A painting robot's encoders keep their turn counts from a small battery pack, which must come out through the side of the connector box without opening the rest. This part closes that hatch and carries the 50 g pack on its inner face. From the hatch centre, the box wall has a 54 mm square opening and M4 threads at (±32, ±32), on a side 94 mm long; a 1 mm rubber gasket cut to suit lies between, the pack is 52 × 32 mm with M3 threads 7 mm deep at (0, ±10), the outside meets paint mist and wet cloths, and 300 are made yearly.

The load is only a 50 g pack, so a flat sheet is enough: 1.9 mm DC01, laser-cut, tumbled and powder-coated, with no bends.

A 76 mm square overlaps the 54 mm opening by 11 mm on every side. That makes a continuous gasket land with the screws inside it, and it stays within the 94 mm box side. The two pack holes lie over the opening, where the gasket can't seal them: each leaves 0.3 mm round its M3 screw, a way in for water from a wet cloth. So both screw heads are bedded on liquid gasket when the pack is fitted, and afresh whenever it is changed. The gasket is a silicone-free one, since traces of silicone leave craters in wet paint.

The hole sizes keep the pack clear of the hatch. The four cover holes are 5 mm, so M4 screws allow 0.5 mm of shift. The two pack holes are 3.6 mm, so M3 screws allow 0.3 mm. Together that is 0.8 mm, less than the 1 mm between the 52 mm pack and the opening. Cover and battery come away as one piece when four screws are undone.

The part in CadQuery (millimetres):

```python
"""Battery cover."""

import cadquery as cq

HATCH_W = 76
HATCH_SCREW = 32
HATCH_T = 1.9


def corners(x, y, at=(0, 0)):
    return [(at[0] + i * x, at[1] + j * y) for i, j in ((1, 1), (-1, 1), (-1, -1), (1, -1))]


HOLDER_HOLES = [(0, -10), (0, 10)]  # inside the gasket's ring, so their screw heads are bedded on liquid gasket


def make_battery_cover():
    return (
        cq.Workplane("XY")
        .rect(HATCH_W, HATCH_W)
        .extrude(HATCH_T)
        .edges("|Z")
        .fillet(4)
        .cut(cq.Workplane("XY").pushPoints(corners(HATCH_SCREW, HATCH_SCREW)).circle(2.5).extrude(HATCH_T))
        .cut(cq.Workplane("XY").pushPoints(HOLDER_HOLES).circle(1.8).extrude(HATCH_T))
    )


result = make_battery_cover()
```
